The low near wing of a microscope's cast base needs a coloured cap that is wiped with 70% ethanol and carries no more than a resting hand. Measured from the light axis at bench level, with x to the rear, y outward and z up, the wing's top is flat at z = 32 as far as x = -10, climbs to 45 at x = 75 and stays there, with its bends rounded to 150 and 200 mm; at z = 32 its plan runs from x = -35.7 to 137.7 and out to y = 67.7, with 7.7 mm outer corners and sides leaning in 1.5 degrees. The base's raised middle stands at y = 30.1 at z = 32 and leans in 2 degrees, two 5.4 mm holes pierce the 3 mm wing at (-27, 46) and (120, 42), a stage knob passes overhead at z = 67, and 20,000 caps are needed a year.

A hand's weight asks little of this cap, so it is a 2 mm ABS shell, injection moulded and open below. Its lower edge follows the wing's sweep and its sides carry on the same 1.5 degree lean, which keeps the joint flush and also frees the part from the mould. The top runs 10 mm above the wing, so its highest point, at z = 55, stays 12 mm under the stage knob. The upper edges are rounded to 3 mm, except along the raised middle.

Two 4.9 mm pegs enter the base's holes with 0.25 mm of play a side at their ends and 0.21 mm at the rim, so both go in despite moulding tolerance, and glue holds the cap. Each peg reaches 3 mm into its hole, no more than the wing is thick, and runs up to the top as a tube that widens from 4.9 to 5.2 mm. A 6.4 mm boss resting on the rim of the hole would be 2.2 mm thick where it meets the 2 mm top, even round a 2.2 mm core, and more than about 1.2 mm there leaves a sink mark. The tube's core is 2.8 mm at the top and 3.0 mm at the peg's end, which leaves walls of 1.2 and 0.95 mm, and the cap rests on its lower edge alone. Resistance of the ABS to ethanol is still to be tested.

The model, in build123d:

```python
"""Near side cover. Drawn with y outward, then mirrored, so the finished cap's outward side faces -y."""

from math import acos, radians, sin, tan
from build123d import *

ADD, CUT, KEEP = Mode.ADD, Mode.SUBTRACT, Mode.INTERSECT
PLASTIC_WALL = 2
SEAM = 21
DECK = 64.5
WING_X = (-36, 138)
WING_Y = 68
NOSE_Y = 30.5
WING_LOW = 32
WING_HIGH = 45
COVER_H = 10
COVER_PEGS = [(-27, 46), (120, 42)]


def outline(corners):
    """A face from corners (x, y) or (x, y, radius)."""
    if sum(a[0] * b[1] - b[0] * a[1] for a, b in zip(corners, corners[1:] + corners[:1])) < 0:
        corners = corners[::-1]
    marks = []
    for before, here, after in zip(corners[-1:] + corners[:-1], corners, corners[1:] + corners[:1]):
        at = Vector(here[:2])
        a, b = (Vector(before[:2]) - at).normalized(), (Vector(after[:2]) - at).normalized()
        r, half = here[2] if len(here) > 2 else 0, acos(a.dot(b)) / 2
        marks.append((at + a * r / tan(half), at + (a + b).normalized() * (r / sin(half) - r), at + b * r / tan(half)) if r else (at, None, at))
    edges = []
    for (start, middle, end), following in zip(marks, marks[1:] + marks[:1]):
        edges += [Edge.make_three_point_arc(start, middle, end)] if middle is not None else []
        edges.append(Edge.make_line(end, following[0]))
    return Face(Wire(edges))


def pad(face, start, end, draft=0, on=Plane.XY, mode=ADD):
    """Extrudes a face from one height to another; with draft it narrows toward the end."""
    way = (0, 0, abs(end - start))
    solids = [Solid.extrude_taper(f, way, draft) if draft else Solid.extrude(f, way) for f in face.faces()]
    add([(s if end > start else s.mirror(Plane.XY)).moved(on.location * Pos(0, 0, start)) for s in solids], mode=mode)


def revolved(profile):
    """Corners (diameter, height) or (diameter, height, radius), turned about z."""
    return Solid.revolve(outline([(d / 2, *rest) for d, *rest in profile]).moved(Plane.XZ.location), 360, Axis.Z)


def spin(profile, at=Location(), mode=ADD):
    add(revolved(profile).moved(at), mode=mode)


def post(d, start, end, at=(0, 0), draft=0, on=Plane.XY, mode=ADD):
    """A round boss or core of diameter d at its start; with draft it widens toward the end."""
    spin([(0, start), (d, start), (d + 2 * abs(end - start) * tan(radians(draft)), end), (0, end)], on.location * Pos(*at), mode)


def under_wing_line(lift):
    """All that lies under the sweeping top line of the base's wings, raised by lift."""
    line = [(-60, 0), (150, 0), (150, WING_HIGH + lift), (75, WING_HIGH + lift, 200), (-10, WING_LOW + lift, 150), (-60, WING_LOW + lift)]
    return Solid.extrude(outline(line), (0, 0, 200)).moved(Plane.XZ.location * Pos(0, 0, -100))


def top_edges(part):
    """The rim of the faces that look up."""
    edges = [e for f in part.faces() if f.normal_at().Z > 0.9 for e in f.edges()]
    return [e for e in edges if edges.count(e) == 1]


def wing_top(x):
    return WING_LOW if x < 0 else WING_HIGH


def make_far_cover():
    edge = WING_Y - (WING_LOW - SEAM) * tan(radians(1.5))
    with BuildPart() as cover:
        for wall, mode in ((0, ADD), (PLASTIC_WALL, CUT)):
            with BuildPart(mode=mode) as form:
                x0, x1, y0, y1 = WING_X[0] + 0.3 + wall, WING_X[1] - 0.3 - wall, NOSE_Y - 0.3 + wall, edge - wall
                pad(outline([(x0, y0), (x1, y0), (x1, y1, 7.7 - wall), (x0, y1, 7.7 - wall)]), WING_LOW, DECK, 1.5)
                add(under_wing_line(COVER_H - wall), mode=KEEP)
                fillet([e for e in top_edges(form.part) if e.center().Y > y0 + 2], 3 - wall)
        add(under_wing_line(0), mode=CUT)
        for x, y in COVER_PEGS:
            post(4.9, wing_top(x) - 3, wing_top(x) + COVER_H - 1, (x, y), 0.75)
            post(2.8, wing_top(x) + COVER_H - PLASTIC_WALL, wing_top(x) - 3, (x, y), 0.5, mode=CUT)  # leaves a wall of 1.2 under the top, which doesn't sink it
    return cover.part


result = make_far_cover().mirror(Plane.XZ)
```
